Each end of a mobile robot has a plastic panel with a window unit above it. One part, the same at both ends, holds them. Positions are from the robot's centre (toward the end / across), heights from the floor, in mm.

- Two chassis pads with M6 threads at 408 / ±75, 46 high.
- Panel bosses end at 428; 3.9 mm tapping screws at ±85, 85 and 135 high.
- Window unit, 96 × 47, seated at 428 and centred 150 high; four M4 screws at ±41, 133 and 167 high.
- At the rear, live 12 mm copper stems, with clips 18.5 mm across, pass through at ±19, 150 high, at least 5 from this part. At the front, a camera cable leaves there.
- At the front, a sensor's holder is fixed behind, by two M4 screws at ±18, 112 high.
- A battery stands inboard of 388.
- Under 1 kg carried, with vibration.
- 1,000 a year.

The load is small and the hole pattern is the real content, so this is 2.5 mm S235 sheet, laser-cut with all its holes and bent once.

The upright is 200 mm wide, to reach past the panel screws at ±85, and ends 174 mm high, level with the window unit's top edge. The foot is 36 mm long; it takes the two M6 screws and stops 4 mm short of the battery.

Two 30 mm holes leave 5.7 mm of air round the stems' clips. The front camera's cable leaves through one of the same holes, so one bracket serves both ends. Two 5.4 mm holes take clinch nuts for the sensor's holder, as nobody can hold a loose nut behind the fitted panel; at the rear they stay empty. Two further 22 mm holes lie lower down. Zinc protects the sheet.

The model, in FreeCAD:

```python
"""End bracket."""

import FreeCAD as App
import Part
from FreeCAD import Vector

SIDES = (-1, 1)
DOWN = (0, 0, -1)
WINDOW_Z = 150
PANEL_BOSSES = [(y, z) for y in (-85, 85) for z in (85, 135)]
PAD = 46
BRACKET_X, BRACKET_T, BRACKET_FOOT, BRACKET_HALF, BRACKET_TOP = 428, 2.5, 36, 100, 174
BRACKET_SCREWS = (408, 75)
WINDOW_SCREWS = (82, 34)
CONTACT_Y = 19
CONTACT_WAY = 30
CLEARANCE_HOLE = {3: 3.4, 4: 4.5, 5: 5.5, 6: 6.6, 8: 9, 10: 11}


def bores(points, z, d, depth, along=DOWN):
    """Holes that start at points in the plane z, or at points in space where z is None."""
    along = Vector(*along)
    starts = [Vector(*p) if z is None else Vector(*p, z) for p in points]
    return [Part.makeCylinder(d / 2, depth + 0.6, p - along * 0.1, along) for p in starts]


def clear(points, z, size, depth, along=DOWN):
    return bores(points, z, CLEARANCE_HOLE[size], depth, along)


def grid(a, b, centre=(0, 0)):
    return [(centre[0] + i * a / 2, centre[1] + j * b / 2) for i in SIDES for j in SIDES]


def pair(x, y):
    return [(x, -y), (x, y)]


def bent_strip(points, thickness):
    """The section of sheet with one square bend, from its middle line; the inside radius is one thickness."""
    start, knee, end = (Vector(0, *p) for p in points)
    u, v = ((p - knee).normalize() * (thickness / 2) for p in (start, end))
    centre = knee + (u + v) * 3
    middle = (u + v).normalize() * thickness
    edges = [
        Part.LineSegment(start + v, centre - v * 2),
        Part.Arc(centre - v * 2, centre - middle, centre - u * 2),
        Part.LineSegment(centre - u * 2, end + u),
        Part.LineSegment(end + u, end - u),
        Part.LineSegment(end - u, centre - u * 4),
        Part.Arc(centre - u * 4, centre - middle * 2, centre - v * 4),
        Part.LineSegment(centre - v * 4, start - v),
        Part.LineSegment(start - v, start + v),
    ]
    return Part.Face(Part.Wire([e.toShape() for e in edges]))


BRACKET_BACK = BRACKET_X - BRACKET_T
END_LINE = [(BRACKET_X - BRACKET_FOOT, PAD + BRACKET_T / 2), (BRACKET_X - BRACKET_T / 2, PAD + BRACKET_T / 2), (BRACKET_X - BRACKET_T / 2, BRACKET_TOP)]
SCANNER_SPOTS = pair(0, 18)
SCANNER_FIX_Z = 112
END_FOOT_HOLES = clear([(s * BRACKET_SCREWS[1], BRACKET_SCREWS[0]) for s in SIDES], PAD + BRACKET_T, 6, BRACKET_T)
END_PANEL_HOLES = clear([(y, BRACKET_BACK, z) for y, z in PANEL_BOSSES], None, 4, BRACKET_T, (0, 1, 0))
END_UNIT_HOLES = clear([(y, BRACKET_BACK, z) for y, z in grid(*WINDOW_SCREWS, (0, WINDOW_Z))], None, 4, BRACKET_T, (0, 1, 0))
END_NUT_HOLES = bores([(y, BRACKET_X, SCANNER_FIX_Z) for _, y in SCANNER_SPOTS], None, 5.4, BRACKET_T, (0, -1, 0))  # M4 clinch nuts
END_WAYS = [h for y, z, d in ((CONTACT_Y, WINDOW_Z, CONTACT_WAY), (52, 95, 22)) for h in bores([(s * y, BRACKET_BACK, z) for s in SIDES], None, d, BRACKET_T, (0, 1, 0))]
END_HOLES = END_FOOT_HOLES + END_PANEL_HOLES + END_UNIT_HOLES + END_WAYS + END_NUT_HOLES
width = 2 * BRACKET_HALF

section = bent_strip(END_LINE, BRACKET_T).translated(Vector(-width / 2, 0, 0))
part = section.extrude(Vector(width, 0, 0))

result = part.cut(END_HOLES)
Part.show(result)
```
